Background: a 9.5 kg battery stands on the floor of a combat robot, which may be rammed or end up on its back. This part holds the battery down. Two are needed a year.

Datum: the floor's top, at the middle of the battery; y points outboard.

- Battery: 97 mm wide in y, 144 mm high, 232 mm long.
- A 3 mm rubber pad goes on the battery's top and is to be squeezed by 0.5 mm.
- Inboard, an angle lies along the battery. Its upright leg fills y = -48.5 to -51.5; its flat leg is 3 mm thick and reaches y = -73.5.
- Floor, angle and a steel tongue below have 5.5 mm holes for M5 screws, 11 mm each side of the middle, at y = 62 and y = -65. Screws can only be turned from below.
- The side rail is at y = 99.5.
- Load: 5 g upwards, 466 N.

A steel bridge over the battery takes the pull straight to the tongue. I bend it from 40 × 2 mm mild steel flat bar, with four bends and no welds. Its underside is 146.5 mm above the floor: battery plus pad, less the squeeze.

The legs leave 0.5 mm beside the battery outboard and beside the angle inboard. The outer foot stands on the floor and the inner one on the angle, 3 mm higher.

Each foot has two 6.4 mm holes for M5 clinch nuts. The nuts stay in the strap, so the screws can be driven from below with nobody holding a spanner above.

Each side takes 233 N. The screws stand 12 mm from the leg's middle, which gives 2.8 N m. On the 27 mm of width that the two holes leave, that is 154 MPa, under the steel's 235 MPa. The strap is blackened against rust.

CAD program (CadQuery, mm):

```python
"""Battery strap. y points outboard from the battery's middle; the outer foot stands on the floor, the inner one on the cleat."""

import cadquery as cq

BATTERY_W = 97
BATTERY_H = 144
CLEAT_WALL = 3
HOLD_W, HOLD_T, HOLD_R, HOLD_GAP, HOLD_FOOT, HOLD_HOLE, HOLD_SCREWS, CLINCH_HOLE = 40, 2, 2, 0.5, 19, 11, 22, 6.4  # a steel strap over each battery
HOLD_PAD_T = 3
HOLD_SQUEEZE = 0.5
HOLD_OUT, HOLD_IN = BATTERY_W / 2 + HOLD_GAP, BATTERY_W / 2 + CLEAT_WALL + HOLD_GAP
HOLD_H = BATTERY_H + HOLD_PAD_T - HOLD_SQUEEZE
HOLD_HOLES = [(i * HOLD_SCREWS / 2, y) for y in (HOLD_OUT + HOLD_T + HOLD_HOLE, -HOLD_IN - HOLD_T - HOLD_HOLE) for i in (-1, 1)]  # y outboard from the battery's middle

t, out, inboard = HOLD_T, HOLD_OUT, -HOLD_IN
under = [(out + t + HOLD_FOOT, 0), (out, 0), (out, HOLD_H), (inboard, HOLD_H), (inboard, CLEAT_WALL), (inboard - t - HOLD_FOOT, CLEAT_WALL)]
over = [(inboard - t - HOLD_FOOT, CLEAT_WALL + t), (inboard - t, CLEAT_WALL + t), (inboard - t, HOLD_H + t), (out + t, HOLD_H + t), (out + t, t), (out + t + HOLD_FOOT, t)]

strap = cq.Workplane("YZ").polyline(under + over).close().extrude(HOLD_W / 2, both=True)
for corners, radius in ((under[2:4] + over[1::3], HOLD_R), (over[2:4] + under[1::3], HOLD_R + t)):
    bends = [strap.edges(cq.selectors.NearestToPointSelector((0, *p))).val() for p in corners]
    strap = strap.newObject(bends).fillet(radius)

holes = cq.Workplane("XY").pushPoints(HOLD_HOLES).circle(CLINCH_HOLE / 2).extrude(HOLD_H)
result = strap.cut(holes)
```
